Under an airship's belly, one piece carries two tilting thruster shafts and their servos; 12 are needed a year, and each gram costs lift. Measure from the point on the centre plane where the shafts' axes meet. The shafts are 10 mm thick, run outward and rise 13°, and are ground for bearings from 58 to 158 mm along. A cross screw at 68 must stay in reach. Each carries 4.3 N, square to it, at 542 mm. The bearings are 15 outside and 4 wide, with a flange. The servos, 40.4 by 20 with holes 49.5 by 10 and the output 10.1 from the front end, rest their ears at 33 mm along and must be able to shift until the shaft has lined them up. Two 8 mm keel tubes run fore and aft, 35 mm to each side and 64 up. Above them, at 87, lie belly pads of 44 by 36 that slope 5° up to the nose and 2.6° up outward. A cord holds up each outer end.

Bearing seats, servo mounts, tube sockets and sloping pads all point different ways. Sintered PA12 makes them as one piece without tooling, and only the bearing seats are reamed afterwards, each side's two in line.

A hollow beam, 22 by 16 with 1.6 mm walls, follows each shaft 14 mm above its axis, clear of the servo. At the keel tube thrust bends it with 4.3 × 506 = 2,180 N·mm, about 4 MPa when it points up. Its open outer ends let the powder out.

Bearing walls 5 mm thick start at 82 and 142 mm. That leaves the cross screw free and spreads the bearings some 60 mm, so they see about 30 N.

The servo mounts are 8 mm thick and open below, with 0.6 mm of room at the case's sides and top. Sockets 36 mm long take the keel tubes in 8.3 mm bores, 1.5 mm plates lie against the pads, and a 3 mm hole near each end takes the cord.

CAD program (CadQuery, mm):

```python
"""Gondola frame."""

import math
import cadquery as cq

X, Y, Z = cq.Vector(1, 0, 0), cq.Vector(0, 1, 0), cq.Vector(0, 0, 1)
SIDES = (-1, 1)  # starboard, port
TAIL_X, NOSE_X = -1985, 1570
HULL_WIDE = (1070, 840, 760, 730, 765)
HULL_HIGH = (745, 510, 575, 710, 685)
HULL_MID = (2738, 2974, 3028, 2982, 2900)
FOOT_L = 44
FOOT_W = 36
PAD_T = 4
KEEL_D = 8
KEEL_Y = 35
KEEL_Z = 2352
SOCKET_D = 11
SOCKET_PLAY = 0.3
SEAT_T = 1.5
WEB_T = 3.5
GONDOLA_X = 573
GONDOLA_Z = 2288
DIHEDRAL = 13
SERVO_AT = 33
SERVO_L = 40.4
SERVO_W = 20
SERVO_AXIS = 10.1
SERVO_EARS = 54.5
SERVO_HOLES = (49.5, 10)
SERVO_WALL = 8
SERVO_PILOT = 2.8
SERVO_FLOAT = 0.6  # all round the case: the shaft finds the servo's place before its screws are tightened
SEAT_PLAY = 0.02
TILT_BEARING_OD = 15
TILT_WALLS = (82, 142)
TILT_WALL_T = 5
TILT_BOSS = 21
BEAM_W, BEAM_H, BEAM_LOW, BEAM_WALL = 22, 16, 14, 1.6


def corners(length, width, x=0, y=0):
    return [(x + i * length / 2, y + j * width / 2) for i in SIDES for j in SIDES]


SERVO_SCREWS = corners(*SERVO_HOLES, SERVO_AXIS - SERVO_L / 2)


def fair(values, u):
    n = len(values) - 1
    return sum(v * math.comb(n, k) * u**k * (1 - u) ** (n - k) for k, v in enumerate(values))


def outside(p):
    """Above zero outside the hull, below zero inside it."""
    u = (p.x - TAIL_X) / (NOSE_X - TAIL_X)
    return (p.y / fair(HULL_WIDE, u)) ** 2 + ((p.z - fair(HULL_MID, u)) / fair(HULL_HIGH, u)) ** 2 - 4 * u * (1 - u)


def normal(p):
    return cq.Vector(*(outside(p + d) - outside(p - d) for d in (X, Y, Z))).normalized()


def pierce(inner, outer):
    """Where the line from a point inside the hull to one outside it passes the skin."""
    for _ in range(30):
        middle = (inner + outer) * 0.5
        inner, outer = (middle, outer) if outside(middle) < 0 else (inner, middle)
    return inner


def shaft_plane(side):
    """z runs outward along a tilt shaft from the gondola's origin; y is up on the starboard side."""
    angle = math.radians(DIHEDRAL)
    return cq.Plane(origin=(0, 0, 0), xDir=(1, 0, 0), normal=(0, side * math.cos(angle), math.sin(angle)))


def belly_seat(x, side, origin):
    """The underside of a pad on the belly, above a keel tube."""
    p = pierce(cq.Vector(x, side * KEEL_Y, HULL_MID[2]), cq.Vector(x, side * KEEL_Y, KEEL_Z))
    n = normal(p)
    return cq.Plane(origin=p + n * (PAD_T - 0.3) - origin, xDir=Y - n * n.y, normal=n * -1)


def keel_hanger(x, origin):
    """The starboard socket of the keel at x, with the web and seat that carry it from the belly."""
    seat, centre = belly_seat(x, -1, origin), cq.Vector(x, -KEEL_Y, KEEL_Z) - origin
    above = cq.Workplane(seat).workplane(offset=-SEAT_T / 2).rect(200, 200).extrude(100)
    pad = cq.Sketch().rect(FOOT_L, FOOT_W).vertices().fillet(5)
    return (
        cq.Workplane("XY", origin=centre.toTuple())
        .box(FOOT_W - 8, WEB_T, 40, centered=(True, True, False))
        .union(
            cq.Workplane("XY", origin=centre.toTuple()).box(WEB_T, SOCKET_D, 40, centered=(True, True, False))
        )
        .cut(above)
        .union(cq.Workplane(seat).placeSketch(pad).extrude(-SEAT_T))
        .union(cq.Workplane("YZ", origin=centre.toTuple()).circle(SOCKET_D / 2).extrude(FOOT_W / 2, both=True))
    )


origin, along = cq.Vector(GONDOLA_X, 0, GONDOLA_Z), shaft_plane(-1)
end, keel = TILT_WALLS[1] + TILT_WALL_T, cq.Vector(0, -KEEL_Y, KEEL_Z - GONDOLA_Z)
beam_mid = BEAM_LOW + BEAM_H / 2
servo_mid = SERVO_AXIS - SERVO_L / 2

beam = cq.Sketch().push([(0, beam_mid)]).rect(BEAM_W, BEAM_H).reset().vertices().fillet(2)
gondola = cq.Workplane(along).workplane(offset=-10).placeSketch(beam).extrude(end + 10)

servo_wall = (
    cq.Workplane(along)
    .workplane(offset=SERVO_AT)
    .moveTo(servo_mid, -SERVO_W / 2 + (SERVO_W + 7) / 2)
    .rect(SERVO_EARS + 4, SERVO_W + 7)
    .extrude(-SERVO_WALL)
    .moveTo(servo_mid, -SERVO_W / 2 + (SERVO_W + SERVO_FLOAT) / 2)
    .rect(SERVO_L + 2 * SERVO_FLOAT, SERVO_W + SERVO_FLOAT)
    .cutBlind(-SERVO_WALL)
    .pushPoints(SERVO_SCREWS)
    .circle(SERVO_PILOT / 2)
    .cutBlind(-SERVO_WALL)
)
gondola = gondola.union(servo_wall)

for z in TILT_WALLS:
    tilt_wall = (
        cq.Workplane(along)
        .workplane(offset=z)
        .circle(TILT_BOSS / 2)
        .extrude(TILT_WALL_T)
        .moveTo(0, (BEAM_LOW + 1) / 2)
        .rect(BEAM_W - 4, BEAM_LOW + 1)
        .extrude(TILT_WALL_T)
        .moveTo(0, 0)
        .circle((TILT_BEARING_OD + SEAT_PLAY) / 2)
        .cutBlind(TILT_WALL_T)
    )
    gondola = gondola.union(tilt_wall)

post = cq.Workplane("XY", origin=(0, -KEEL_Y, BEAM_LOW + BEAM_H)).box(
    BEAM_W - 6, 2 * WEB_T, keel.z - BEAM_LOW - BEAM_H, centered=(True, True, False)
)
keel_tube = (
    cq.Workplane("YZ", origin=keel.toTuple()).circle((KEEL_D + SOCKET_PLAY) / 2).extrude(FOOT_W / 2, both=True)
)
gondola = gondola.union(post).union(keel_hanger(GONDOLA_X, origin)).cut(keel_tube)

hollow = (
    cq.Workplane(along)
    .workplane(offset=-10)
    .moveTo(0, beam_mid)
    .rect(BEAM_W - 2 * BEAM_WALL, BEAM_H - 2 * BEAM_WALL)
    .extrude(end + 10)
)
cord_plane = cq.Plane(
    origin=along.toWorldCoords((0, BEAM_LOW + BEAM_H, end - 6)), xDir=(1, 0, 0), normal=along.yDir
)
cord_hole = cq.Workplane(cord_plane).circle(1.5).extrude(3, both=True)  # for a suspension cord
port = cq.Workplane("XZ").rect(400, 400).extrude(-100)
gondola = gondola.cut(hollow).cut(cord_hole).cut(port).mirror("XZ", union=True)

result = gondola
```
